A shoe is held on an exoskeleton's foot plate by straps. Over the toes there are two halves, and this is the inner one, which the helper pulls tight and presses down.

The datum is the upper edge of the slots in the plate's two rims. The rims are 3 mm thick, with 116 mm between them, and end 10 mm above the datum; each slot is 34 mm long and 4.5 mm high. The outer half is already settled: 32 mm wide, 2 mm thick, loop pile on top. It rises from the outer rim in a 40 mm radius, crosses the shoe 42 mm above the datum, and ends 23 mm past the middle.

The flap gets 70 mm of hook tape, 1.5 mm thick. Toe sizes differ, so allow about 20 mm of girth either way. The ankle spring can pull the plate from the shoe with 170 N here, half of it in each end. Shoes are often wet. 20 a year.

The outer half gives the width, so I use the same 32 mm webbing, 2 mm thick. It passes the 34 mm slot with 1 mm on each side.

The flap must lie on top of the outer half with the tape between them, so it crosses 3.5 mm higher. It goes over the whole 46 mm that the other half lies flat, and 65 degrees down its far bend. That makes 95 mm of overlap for 70 mm of tape. A bigger toe can take 25 mm before the tape starts to lose hold. For a smaller one there are about 19 mm of bend left to pull down over.

At the inner rim the tail comes down inside, goes out through the slot and turns up round its edge. It is sewn to the flap just above the rim. A sewn loop needs no screw or rivet beside the shoe, and 85 N is little for it.

The cut length is about 195 mm, and the webbing is cut flat.

The part in FreeCAD (millimetres):

```python
"""Toe flap."""

import math
import FreeCAD as App
import Part
from FreeCAD import Vector

WEB_T, TAPE_T = 2, 1.5  # webbing, and hook tape as it lies in the pile
FOLD_R = 3
FOOT_W = 122
FOOT_T = 3
TOE_STRAP = (32, 42, 40)
FLAP_ARC = 65


def polar(r, angle):
    return Vector(r * math.cos(math.radians(angle)), r * math.sin(math.radians(angle)), 0)


def run_of(moves):
    return sum(math.radians(abs(m[0])) * m[1] if isinstance(m, tuple) else m for m in moves)


def station(line, run, left=0):
    """The point so far along a centre line and to the left of it."""
    point, way = Vector(*line[0]), line[1]
    for move in line[2]:
        step = min(run, run_of([move]))
        if isinstance(move, tuple):
            radius = math.copysign(move[1], move[0])
            turn = math.degrees(step / radius)
            point, way = point + polar(radius, way + 90) - polar(radius, way + turn + 90), way + turn
        else:
            point = point + polar(step, way)
        run -= step
    return point + polar(left, way + 90)


def edges_of(line, left=0):
    edges = []
    for k, move in enumerate(line[2]):
        a, middle, b = [station(line, run_of(line[2][:k]) + share * run_of([move]), left) for share in (0, 0.5, 1)]
        curve = Part.Arc(a, middle, b) if isinstance(move, tuple) else Part.LineSegment(a, b)
        edges.append(curve.toShape())
    return edges


def make_band(line, thickness, width):
    """A strip that follows a centre line in the XY plane."""
    start, end = [
        Part.makeLine(station(line, run, thickness / 2), station(line, run, -thickness / 2))
        for run in (0, run_of(line[2]))
    ]
    edges = edges_of(line, thickness / 2) + [end] + edges_of(line, -thickness / 2)[::-1] + [start]
    face = Part.Face(Part.Wire(edges))
    face.translate(Vector(0, 0, -width / 2))
    return face.extrude(Vector(0, 0, width))


TAIL_X = FOOT_W / 2 - FOOT_T - WEB_T / 2
STRAP_X, LAP_T = TAIL_X + 2 * FOLD_R, WEB_T + TAPE_T


def foot_loop(side, leg, radius):
    """A strap's start: its tail comes down inside the rim and through the slot at y = 0, and is sewn to the strap where that arches over it."""
    tail = leg + int(math.sqrt((radius - WEB_T / 2) ** 2 - (radius - 2 * FOLD_R + WEB_T / 2) ** 2)) - 1
    return (side * TAIL_X, tail, 0), -90, [tail, (side * 180, FOLD_R), leg, (side * 90, radius), 2 * (STRAP_X - radius)]


def lapped_flap(wide, rise, radius):
    """A flap from the inner rim that closes on the strap from the outer one."""
    start, way, moves = foot_loop(-1, rise - radius + LAP_T, radius)
    return (start, way, moves + [(-FLAP_ARC, radius + LAP_T)]), WEB_T, wide


TOE_FLAP_BAND = lapped_flap(*TOE_STRAP)

result = make_band(*TOE_FLAP_BAND)
Part.show(result)
```
